- Turns the hollow input of the reducer that rolls a robot's forearm.
- Datum: end face of that input, distances away from the reducer. The input is 68 mm across outside, with a 50 mm bore and six M4 threads, 8 mm deep, on a 59 mm circle.
- Belt: HTD 5M, 9 mm wide, its middle at 39.5 mm. The motor's pulley has 32 teeth and flanges on both sides; the reduction is 1.5 to 1.
- A guide tube, 48 mm across, passes right through, past the 45 mm mark, and turns far more slowly.
- The housing round it is about 120 mm across inside.
- Up to 3,600 rpm; 5.1 N m at the motor's peak.
- Closed, dry belt case. The belt is laid on from the side away from the reducer.
- Needed: 1,500 a year.

32 teeth and 1.5 to 1 make 48 teeth, 75.3 mm over the tips. The toothed part is 11 mm wide for the 9 mm belt and lies from 34 to 45 mm, which puts its middle at 39.5 mm.

Behind the teeth the body is 80 mm across. Its shoulder stands 2.4 mm above the tips and stops the belt from creeping toward the reducer. The other side stays open, so the belt slips on; the motor's flanged pulley guides it there.

A recess, 68 mm across and 2 mm deep, centres the pulley on the input. Six M4 screws run through its whole 45 mm length. The belt pulls with 5.1 / 0.038 ≈ 135 N, so they have little to do. The 50 mm bore matches the input and leaves 1 mm round the guide tube.

I turn it from 6061-T6, which is light at this speed, and mill the tooth grooves.

The part in build123d (millimetres):

```python
"""J4 pulley."""

import math
from collections import namedtuple
from build123d import *

STOCK = 3  # machining stock on castings
LEAD = 0.5  # lead-in chamfer of seats and spigots
PITCH = {3: 0.5, 4: 0.7, 5: 0.8, 6: 1, 8: 1.25, 10: 1.5, 12: 1.75, 16: 2}
CLEAR = {3: 3.4, 4: 4.5, 5: 5.5, 6: 6.6, 8: 9, 10: 11, 12: 13.5, 16: 18}


def polar(r, angle, centre=(0, 0)):
    return centre[0] + r * math.cos(math.radians(angle)), centre[1] + r * math.sin(math.radians(angle))


def ring(pcd, count, start=0):
    return [polar(pcd / 2, start + 360 * k / count) for k in range(count)]


def outline(corners):
    """A closed wire of lines and arcs through corners (u, v) or (u, v, radius)."""
    turns = []
    for k, (u, v, *radius) in enumerate(corners):
        here = Vector(u, v)
        back, on = [(Vector(*corners[i % len(corners)][:2]) - here).normalized() for i in (k - 1, k + 1)]
        r, half = sum(radius), math.acos(max(-1, back.dot(on))) / 2
        middle = here + (back + on).normalized() * (r / math.sin(half) - r) if r else None
        turns.append((here + back * (r / math.tan(half)), middle, here + on * (r / math.tan(half))))
    edges = []
    for (start, middle, end), following in zip(turns, turns[1:] + turns[:1]):
        if middle is not None:
            edges.append(Edge.make_three_point_arc(start, middle, end))
        if (following[0] - end).length > 1e-6:
            edges.append(Edge.make_line(end, following[0]))
    return Wire(edges)


def pad(plane, corners, height, mode=Mode.ADD):
    """Extrudes an outline from a plane."""
    extrude(plane * Face(outline(corners)), amount=height, dir=plane.z_dir, mode=mode)


def turn(profile, plane=Plane.XY, mode=Mode.ADD):
    """Revolves a profile of (radius, height) or (radius, height, fillet) about a plane's normal."""
    revolve(plane * (Plane.XZ * Face(outline(profile))), Axis(plane.origin, plane.z_dir), mode=mode)


def bevel(profile, size=LEAD):
    """A counter-clockwise turned profile with a lead-in on each square outside corner."""
    out = []
    for k, corner in enumerate(profile):
        here = Vector(corner)
        come, go = here - Vector(profile[k - 1]), Vector(profile[(k + 1) % len(profile)]) - here
        if here.X and come.cross(go).Z > 0 and abs(come.dot(go)) < 1e-6 and min(come.length, go.length) > 2.5 * size:
            out += [tuple(here - come.normalized() * size)[:2], tuple(here + go.normalized() * size)[:2]]
        else:
            out.append(corner)
    return out


def tube(bore, outside, z0, z1):
    return [(bore / 2, z0), (outside / 2, z0), (outside / 2, z1), (bore / 2, z1)]


Flat = namedtuple("Flat", "plane corners over", defaults=(STOCK + 3,))
Seat = namedtuple("Seat", "plane d depth cored lead over points", defaults=(0, 0, 0, STOCK + 3, ((0, 0),)))
Holes = namedtuple("Holes", "plane points d depth kind", defaults=("drill",))
Slot = namedtuple("Slot", "plane points d depth")  # from one point to the other
Teeth = namedtuple("Teeth", "plane corners depth")  # what stands outside the corners is cleared
Bolting = namedtuple("Bolting", "plane points m length")  # the plane lies under the heads


def through(bolts, grip):
    return Holes(bolts.plane, bolts.points, CLEAR[bolts.m], grip)


def pilot(holes):
    """Diameter and depth of the drill."""
    if holes.kind == "tap":
        return holes.d - PITCH[holes.d], holes.depth + 2 * PITCH[holes.d]
    return (round(holes.d - 0.2, 1), holes.depth + 0.6) if holes.kind == "ream" else (holes.d, holes.depth)


def machine(cuts):
    for cut in cuts:
        if isinstance(cut, Flat):
            pad(cut.plane, cut.corners, cut.over, Mode.SUBTRACT)
            continue
        if isinstance(cut, Teeth):
            rim = Wire.make_circle(max(math.hypot(u, v) for u, v, _ in cut.corners) + 1)
            extrude(cut.plane * Face(rim, [outline(cut.corners)]), amount=-cut.depth, dir=cut.plane.z_dir, mode=Mode.SUBTRACT)
            continue
        if isinstance(cut, Slot):
            with BuildSketch(cut.plane) as slot:
                SlotCenterPoint((Vector(cut.points[0]) + Vector(cut.points[1])) / 2, cut.points[1], cut.d)
            extrude(slot.sketch, amount=-cut.depth, dir=cut.plane.z_dir, mode=Mode.SUBTRACT)
            continue
        r = cut.d / 2
        if isinstance(cut, Seat):
            mouth = [(r, -cut.lead), (r + cut.lead, 0)] if cut.lead else [(r, cut.over)]
            profile = [(0, -cut.depth), (r, -cut.depth), *mouth, (0, mouth[-1][1])]
        elif cut.kind != "drill":
            core, floor = pilot(cut)[0] / 2, -pilot(cut)[1]
            profile = [(0, floor), (core, floor), (core, -cut.depth), (r, -cut.depth), (r, 1), (0, 1)]
        else:
            profile = tube(0, cut.d, -cut.depth, 1)
        tool = Solid.revolve(Plane.XZ * Face(outline(profile)), 360, Axis.Z)
        add([tool.moved(cut.plane.location * Pos(u, v)) for u, v in cut.points], mode=Mode.SUBTRACT)


BELT_PITCH = 5
BELT_LAND = 0.57
PULLEY_FACE = 11
GROOVE_DEEP, GROOVE_R, GROOVE_FLARE, TOOTH_TIP_R = 2.16, 1.6, 6, 0.48  # ISO 13050, H5M


def pitch_r(teeth):
    return teeth * BELT_PITCH / (2 * math.pi)


def tip_r(teeth):
    return pitch_r(teeth) - BELT_LAND


def grooves(plane, teeth):
    """A pulley's teeth: round grooves with flared flanks and rounded tips."""
    tip, floor = tip_r(teeth), GROOVE_R * math.tan(math.radians(45 - GROOVE_FLARE / 2))
    root, flare = Vector(tip - GROOVE_DEEP, floor), Vector(polar(1, GROOVE_FLARE))
    mouth = root + flare * (math.sqrt(root.dot(flare) ** 2 + tip ** 2 - root.length ** 2) - root.dot(flare))
    groove = [(mouth.X, -mouth.Y, TOOTH_TIP_R), (root.X, -root.Y, GROOVE_R), (root.X, root.Y, GROOVE_R), (mouth.X, mouth.Y, TOOTH_TIP_R)]
    return Teeth(plane, [(u * c - v * s, u * s + v * c, r) for c, s in ring(2, teeth) for u, v, r in groove], PULLEY_FACE)


J4_BELT = (32, 48, 405)  # teeth of the pulleys and length
WaveInput = namedtuple("WaveInput", "bore d end pcd m")
INPUT_4 = WaveInput(50, 68, -48, 59, 4)
J4_PULLEY_L = 45
J4_PULLEY = bevel([(INPUT_4.d / 2, -2), (40, -2), (40, J4_PULLEY_L - PULLEY_FACE), (tip_r(J4_BELT[1]), J4_PULLEY_L - PULLEY_FACE), (tip_r(J4_BELT[1]), J4_PULLEY_L),
                   (INPUT_4.bore / 2, J4_PULLEY_L), (INPUT_4.bore / 2, 0), (INPUT_4.d / 2, 0)])
J4_PULLEY_BOLTS = Bolting(Plane.XY.offset(J4_PULLEY_L), ring(INPUT_4.pcd, 6), 4, 50)
J4_PULLEY_CUTS = [grooves(J4_PULLEY_BOLTS.plane, J4_BELT[1]), through(J4_PULLEY_BOLTS, J4_PULLEY_L)]

with BuildPart() as pulley:
    turn(J4_PULLEY)
    machine(J4_PULLEY_CUTS)

result = pulley.part
```
